- End wall of a poker chip tray. It stops the sliding hood and fills the hood's open mouth when shut.
- Heights are from the table, depths outward from the wall's inner face.
- Sides: 78 mm apart, 31 mm high, 17.5 mm long past the inner face. Each has a hole for a 3 mm screw, 9.5 mm out and 10 mm up; the screw goes 18 mm into this wall.
- Floor: a tongue 4 mm long, full width, 11.5 to 16 mm up.
- Hood: a shoulder 80 mm wide, from 43.5 to 46.5 mm up, must come to rest at the inner face. Beyond it a lip covers the next 17.5 mm, its underside at 46.5 mm. The hood can lift by 0.5 mm, and its skirts are 80 mm apart.
- Worst load: the hood slammed shut, 150 N outward from the shoulder.
- 5,000 a year, for dry rooms.

The slam decides the top of this wall. At 46 mm high it passes under the hood's lip with 0.5 mm to spare and overlaps the shoulder by 2.5 mm, or 2 mm with the hood lifted. Over 78 mm, 150 N then gives about 1 MPa.

The inner top edge is left square, because a 1.5 mm round there would take more than half of that contact. The other top edges do get 1.5 mm, and the outer corners are rounded by 3 mm above the sides.

The wall is planed maple, 17.5 mm thick, flush with the ends of the sides. Where it leaves them at 31 mm, the slam bends it by 150 x 14 = 2,100 N·mm, only 0.5 MPa, which maple takes even across the grain.

A groove 4.2 x 4.7 mm takes the floor's tongue with room for glue. The 2.1 mm pilots are 21 mm deep, because the screws go into end grain.

CAD program (CadQuery, mm):

```python
"""High end. The inner face stops the cover, and stays flat right up to its top edge."""

import cadquery as cq

LENGTH, WIDTH = 192, 113
WALL = 17.5  # 11/16 in planed strip
SIDE_H = 31
HIGH_H = 46
CORNER_R = 1.5
HIGH_R = 3  # outer corners of the high end
ROOM_L, ROOM_W = LENGTH - 2 * WALL, WIDTH - 2 * WALL
FLOOR_T, FLOOR_Z = 15, 1  # it stays clear of the table
TENON_T, TENON_L, GLUE_GAP = 4.5, 4, 0.2
FLOOR_TOP = FLOOR_Z + FLOOR_T
SCREW_X, SCREW_Z = 88, 10
PILOT_D = 2.1
PILOT_DEPTH = 21
PILOT_Y = ROOM_L / 2 - SCREW_X


def end_wall(thickness, height):
    """Grain along x; the inner face, with the groove for the floor, at y = 0 and looking to +y."""
    wall = cq.Workplane("XY", origin=(0, -thickness, 0)).box(
        ROOM_W, thickness, height, centered=(True, False, False)
    )
    groove = cq.Workplane("XY", origin=(0, -TENON_L - GLUE_GAP, FLOOR_TOP - TENON_T)).box(
        ROOM_W, TENON_L + GLUE_GAP, TENON_T + GLUE_GAP, centered=(True, False, False)
    )
    wall = wall.cut(groove)
    for s in (-1, 1):
        pilot = (
            cq.Workplane("YZ", origin=(s * ROOM_W / 2, PILOT_Y, SCREW_Z))
            .circle(PILOT_D / 2)
            .extrude(-s * PILOT_DEPTH)
        )
        wall = wall.cut(pilot)
    return wall


# the outer corners are round above the sides
top = (
    cq.Workplane("XY", origin=(0, -WALL, SIDE_H))
    .box(ROOM_W, WALL, HIGH_H - SIDE_H, centered=(True, False, False))
    .edges("|Z and <Y")
    .fillet(HIGH_R)
    .faces(">Z")
    .edges("not >Y")
    .fillet(CORNER_R)
)

result = end_wall(WALL, SIDE_H).union(top)
```
